In a plasma cleaner's RF circuit a geared stepper turns an air capacitor, and one support must hold both in line and return the capacitor's current, up to 8.5e7 x 20 pF x 1.7 kV = 3 A at 13.56 MHz, to an aluminium shield. From the midpoint of two M4 studs, 34 apart on the shield, the shaft's axis lies 25 out and square to the studs' line; the capacitor's 44 mm square end plate, with an M10 bush 6 long, bears 15.5 in front, and the motor's ears bear 15.5 behind, with M3 screws 35 apart along the studs' line, 8 farther out than the shaft. A coupling 16 across and 20 long must go in from the motor's end; capacitor and motor weigh 80 and 41 g, the torque is at most 0.034 N m, and 300 are needed a year.

Capacitor and motor need two parallel faces and a short path to the shield. A U of 5052 aluminium, 1.5 thick, gives both in one laser-cut piece with two folds. It stays bare, because a coating would insulate the return path, and it is tumbled to remove burrs.

The legs' outer faces are 31 apart, as the two units require. The front leg has a 10.3 hole for the capacitor's bush. The rear leg has a 17 hole, so the 16 mm coupling can be pushed in through it before the motor goes on.

The legs are 40 high, which leaves 7 beyond the motor's screws at 33. The width of 48 leaves 4.5 of metal outside the stud holes and nearly 5 outside the motor's.

The stud holes are 5 wide, 0.5 of play all round. The weight is only 0.12 kg and the torque slight, so the plain legs need no ribs.

The part in build123d (millimetres):

```python
"""Tuner bracket.

The origin lies on the shield, midway between the studs; y runs along the studs' line and z out from the shield.
The product's front is at +x here, so the capacitor's leg faces RIGHT and the motor's LEFT.
"""

from build123d import *

LEFT = (-1, 0, 0)
RIGHT = (1, 0, 0)
FRONT = (0, -1, 0)
BACK = (0, 1, 0)
SHEET = 1.5
PLATE = 2
BEND_R = 1.5
CLEAR = {2.5: 2.9, 3: 3.4, 4: 4.5}  # ISO 273 clearance holes
BUSH_PLAY, STUD_HOLE = 0.3, 5  # round a threaded bush; over M4 studs that stand far apart
CHAMBER_X = -79
LEAD_REACH = 84  # from the chamber's axis to the lugs' screws
LUG_X = CHAMBER_X + LEAD_REACH
SHIELD_X = 47
TUNER_BUSH = 10
TUNER_ROD = 17
TUNER_AT = (LUG_X + TUNER_ROD, 96)
YOKE_W, YOKE_L, YOKE_RISE, YOKE_HOLES = 48, 31, 40, [(0, -17), (0, 17)]  # the bracket of capacitor and motor
MOTOR_OFFSET = 8
MOTOR_PITCH = 35
MOTOR_EARS = [(side * MOTOR_PITCH / 2, -MOTOR_OFFSET) for side in (-1, 1)]
SHAFT_HOLE = 17
STRIP_CORNER = 2


def facing(way, at=(0, 0, 0), spin=0):
    """A place whose z points that way; its y is up if the way is level."""
    across = {BACK: LEFT, RIGHT: BACK, LEFT: FRONT}.get(way, RIGHT)
    return Plane(at, across, way).location * Rot(0, 0, spin)


def channel(width, legs, thickness, plane):
    """The section of a sheet with two folded edges; the web's outside lies on 0."""
    with BuildSketch(plane) as section:
        with Locations((0, legs)):
            RectangleRounded(width, 2 * abs(legs), BEND_R + thickness)
            RectangleRounded(width - 2 * thickness, 2 * (abs(legs) - thickness), BEND_R, mode=Mode.SUBTRACT)
        with Locations((0, legs / 2)):
            Rectangle(width, abs(legs), mode=Mode.INTERSECT)
    return section.sketch


def pierce(places, d):
    """Holes through the sheet that lies at each place."""
    with Locations(*places):
        Cylinder(d / 2, 2 * PLATE, mode=Mode.SUBTRACT)


axis = SHIELD_X - TUNER_AT[0]
with BuildPart() as bracket:
    extrude(channel(YOKE_L, YOKE_RISE, SHEET, Plane.XZ), YOKE_W / 2, both=True)
    chamfer(bracket.edges().filter_by(Axis.X).group_by(Axis.Z)[-1], STRIP_CORNER)
    pierce(YOKE_HOLES, STUD_HOLE)
    pierce([facing(RIGHT, (YOKE_L / 2, 0, axis))], TUNER_BUSH + BUSH_PLAY)
    pierce([facing(LEFT, (-YOKE_L / 2, 0, axis))], SHAFT_HOLE)
    pierce([facing(LEFT, (-YOKE_L / 2, along, axis - across)) for along, across in MOTOR_EARS], CLEAR[3])

result = bracket.part
```
